Three strips share the current between one foil of a capacitor roll and its terminal; this is the middle one and carries 3.3 A. Measured from the can's axis, it leaves the roll at radius 19.3 mm, and the terminal's axis is at 14.25 mm on the same side. The terminal's underside is 10 mm above the roll. A 5.2 mm stub there takes all three strips, and its rivet head reaches 3.1 mm down. For riveting, the lid lies upside down beside the roll, which needs about 50 mm of free strip; this must then fold away as the lid closes. An 8 mm pin stands on the axis and the case wall is at 30.75 mm. Two 3 mm ribs reach from the lid to the roll and cross at the pin, each at 60° to the line from the axis to the terminal. The strip is cold-welded to a foil 69 mm wide, in electrolyte. 36,000 a year.

The strip must fold by hand, weld cold to aluminium foil and survive the electrolyte, so it is soft-bending 1050 sheet, 0.2 mm thick. At 10 mm width it has 2 mm² for 3.3 A, or 1.7 A/mm². It is stamped flat with a 5.4 mm hole for the stub.

It runs 60 mm into the roll, across most of the foil's width. The free 50 mm folds into an S between terminal and roll. The first fold goes about 10 mm outward, well short of the case wall. The strip then drops 6 mm, which clears the rivet head, and returns inward to stop about 1.5 mm from the pin, where its edges clear the ribs by a little under 1 mm. The last fold brings it over its slot in the roll.

Inside bend radii are 0.5 to 0.7 mm, so the strip nests between its two neighbours.

CAD program (FreeCAD, mm):

```python
"""Middle tab, folded. Origin on the terminal's axis, at its underside; x points to the can's axis, z up."""

import math

import FreeCAD as App
import Part
from FreeCAD import Vector

TERMINAL_PITCH = 28.5
ROLL_D = 54
CORE_D = 8
STUB_HOLE = 5.4
TABS = 3
TAB_W = 10
TAB_T = 0.2
TAB_L = 70
TAB_OUT, TAB_IN, TAB_DROP, TAB_RETURN, TAB_BEND_R = 10, 9, 6, 8, 0.5  # their two folds, clear of the case
PACK = TABS * TAB_T
TAB_RADII = [math.sqrt(ROLL_D ** 2 - (ROLL_D ** 2 - CORE_D ** 2) * (k + 0.5) / TABS) / 2 for k in range(TABS)]  # evenly along the foil


def tab_path(k):
    """Corners of a tab's middle line from the rivet into the roll, and its inside bend radii; tab 0 lies on the terminal."""
    over, under = k * TAB_T, (TABS - 1 - k) * TAB_T
    depth, entry = over + TAB_T / 2, TERMINAL_PITCH / 2 - TAB_RADII[k]
    out, back = depth - TAB_OUT, TAB_IN - PACK + depth
    first, second, third = -depth, depth - TAB_DROP - PACK, -TAB_RETURN - depth
    return ([(TAB_W / 2, first), (out, first), (out, second), (back, second), (back, third), (entry, third), (entry, -TAB_L)],
            [TAB_BEND_R + inside for inside in (under, under, over, over, 0)])


def tab_side(corners, radii, offset):
    """Edges of one face of the sheet, offset to the left of the middle line, with its bends."""
    points = [Vector(x, -TAB_W / 2, z) for x, z in corners]
    along = [(b - a).normalize() for a, b in zip(points, points[1:])]
    left = [d.cross(Vector(0, 1, 0)) for d in along]
    edges = []
    position = points[0] + left[0] * offset
    for i, r in enumerate(radii):
        before, after = along[i], along[i + 1]
        middle_r = r + TAB_T / 2
        bend_r = middle_r - offset * left[i].dot(after)  # smaller on the inside of the bend
        centre = points[i + 1] + (after - before) * middle_r
        start = centre - after * bend_r
        middle = centre + (before - after) * (bend_r / math.sqrt(2))
        end = centre + before * bend_r
        edges.append(Part.LineSegment(position, start).toShape())
        edges.append(Part.Arc(start, middle, end).toShape())
        position = end
    edges.append(Part.LineSegment(position, points[-1] + left[-1] * offset).toShape())
    return edges


def make_tab(k):
    corners, radii = tab_path(k)
    side_a = tab_side(corners, radii, TAB_T / 2)
    side_b = tab_side(corners, radii, -TAB_T / 2)
    caps = [Part.makeLine(side_a[i].Vertexes[i].Point, side_b[i].Vertexes[i].Point) for i in (0, -1)]
    profile = Part.Face(Part.Wire(Part.sortEdges(side_a + side_b + caps)[0]))
    tab = profile.extrude(Vector(0, TAB_W, 0))  # unfolded, it lets the cover lie beside the roll under the riveting press
    return tab.cut(Part.makeCylinder(STUB_HOLE / 2, PACK, Vector(0, 0, -PACK)))


middle_tab = make_tab(1)

result = middle_tab
Part.show(result)
```
